The welded stand that stores car doors needs the same short connecting member in three places.
- In each place it spans 230 mm between the flat faces of two members of 40 mm square steel tube, and must end flush with them on all sides.
- It is joined to both for good.
- Worst place: the top frame, where one end is held and the other carries an arm with the doors' stops. Taken on one member alone, that end bears 300 N along it, 150 N down and a moment of 40 N·m.
- A control console's bracket is also joined to the underside of one of them.
- Indoor use, painted after joining.
- Twelve a year.

Flush faces on 40 mm tube call for 40 mm tube, so the free choices are the wall and the ends. S235 square tube with a 2 mm wall is sawn square to 230 mm and welded all round at both ends.

In the worst place 150 N at 230 mm makes 35 N·m, and the stops add 40 N·m. The section modulus, with the tube's round corners, is 3,470 mm³, so bending comes to about 22 MPa; the 300 N along the tube adds 1 MPa. A thinner wall would be strong enough, but it burns through more easily when brackets are welded to it.

Both ends are closed by the welds. A 4 mm hole in the middle of one side lets the hot air escape, which would otherwise blow through the last of the weld.

The model, in CadQuery:

```python
"""Link tie."""

import cadquery as cq

MAIN = 60
VENT = 4
LIGHT = 40
LIGHT_WALL = 2
TALL_POST_YS = (MAIN / 2, 230)
SHORT_POST_YS = (500, 930, 1360)
LINK_TIE = SHORT_POST_YS[0] - TALL_POST_YS[1] - LIGHT


def tube(width, depth, wall, length):
    """Round-cornered stock along Z about its middle, both ends cut parallel, with a vent for welding."""
    bore = (
        cq.Workplane("XY")
        .box(width - 2 * wall, depth - 2 * wall, length)
        .edges("|Z")
        .fillet(wall)
    )
    vent = cq.Workplane("XZ", origin=(0, depth / 2, 0)).circle(VENT / 2).extrude(wall)
    return (
        cq.Workplane("XY")
        .box(width, depth, length)
        .edges("|Z")
        .fillet(2 * wall)
        .cut(bore)
        .cut(vent)
    )


length = LINK_TIE

result = tube(LIGHT, LIGHT, LIGHT_WALL, length)
```
